A sealed gearmotor in a pool robot drives a belt pulley through this shaft, at 42 rpm and up to 3.2 N m in both directions. All distances run outward from the motor's mounting face: the motor's 8 mm shaft ends at 30 mm, with a flat 3 mm from its axis over the last 13 mm; a fixed sleeve of 19.2 mm bore surrounds it from 14 to 26 mm, open on top through a slot 7.4 mm wide from 16 mm on; a plain bush of 14 mm bore stands from 27 to 39 mm; and the pulley, 14.3 mm in bore with a flat 5.35 mm from the axis, sits from 40.4 to 61.9 mm and can be reached on the axis from outside. One belt may pull 200 N at 57 mm. Chlorinated water surrounds everything, and 12,000 are made a year.

Constant chlorinated water calls for stainless 316. The shape is round but for one flat and the set screw's cross hole, so it is turned from bar in two chuckings, then milled, cross-drilled and tapped.

The 14 mm journal runs in the bush. The belt's 200 N acts 18 mm beyond the bush, which gives 3.6 N m, or about 13 MPa in the solid section there, and about 15 MPa where the flat begins. Size is therefore set by the bush and pulley, not by strength.

A blind 8 mm bore goes home on the motor shaft's end and so fixes the shaft's position. Around it a 17.8 mm hub gives an M5 set screw 4.9 mm of thread; at 14 mm it would have 3. The screw lies under the sleeve's slot and bears on the motor's flat. It alone carries the torque, 800 N at the motor shaft's surface, so it needs thread lock and a test.

The pulley's flat ends in a step that stops the pulley. An M5 thread in the end takes the screw that clamps it there.

The model, in FreeCAD:

```python
"""Drive shaft. Couples a gearmotor to its pulley; it is pushed home on the motor shaft's end.
z runs outward from the robot's middle plane, so the motor's mounting face lies at z = MOTOR_X (135.6); +y is up, toward the sleeve's slot."""

import FreeCAD as App
import Part
from FreeCAD import Vector

LANES_FROM = 176
LANES_TO = 197.5
SHAFT_D = 14
SHAFT_FLAT = 5.2
SHAFT_FROM = 150.5
SET_SCREW_X = 155.5
SHAFT_HUB_D = 17.8
SHAFT_HUB_TO = 160.5
MOTOR_X = 135.6
MOTOR_SHAFT_D = 8
MOTOR_SHAFT_LONG = 30

PULLEY_THREAD = 5
SET_THREAD = 5
THREAD_DEEP = 12.5
SHAFT_TO, SOCKET_END = LANES_TO - 0.3, MOTOR_X + MOTOR_SHAFT_LONG

shaft = Part.makeCylinder((SHAFT_D - 0.05) / 2, SHAFT_TO - SHAFT_FROM, Vector(0, 0, SHAFT_FROM))
hub = Part.makeCylinder(SHAFT_HUB_D / 2, SHAFT_HUB_TO - SHAFT_FROM, Vector(0, 0, SHAFT_FROM))
shaft = shaft.fuse(hub).removeSplitter()

rims = [e for e in shaft.Edges if isinstance(e.Curve, Part.Circle)]
shaft = shaft.makeChamfer(0.5, [e for e in rims if e.Curve.Radius > SHAFT_D / 2 or abs(e.CenterOfMass.z - SHAFT_TO) < 0.01])

socket = Part.makeCylinder((MOTOR_SHAFT_D + 0.02) / 2, SOCKET_END - SHAFT_FROM, Vector(0, 0, SHAFT_FROM))
pulley_hole = Part.makeCylinder(PULLEY_THREAD / 2, THREAD_DEEP, Vector(0, 0, SHAFT_TO - THREAD_DEEP))
flat = Part.makeBox(SHAFT_D, 4, SHAFT_TO - LANES_FROM, Vector(-SHAFT_D / 2, SHAFT_FLAT, LANES_FROM))
set_hole = Part.makeCylinder(SET_THREAD / 2, SHAFT_HUB_D, Vector(0, 0, SET_SCREW_X), Vector(0, 1, 0))
for tool in (socket, pulley_hole, flat, set_hole):
    shaft = shaft.cut(tool)

result = shaft.removeSplitter()
Part.show(result)
```
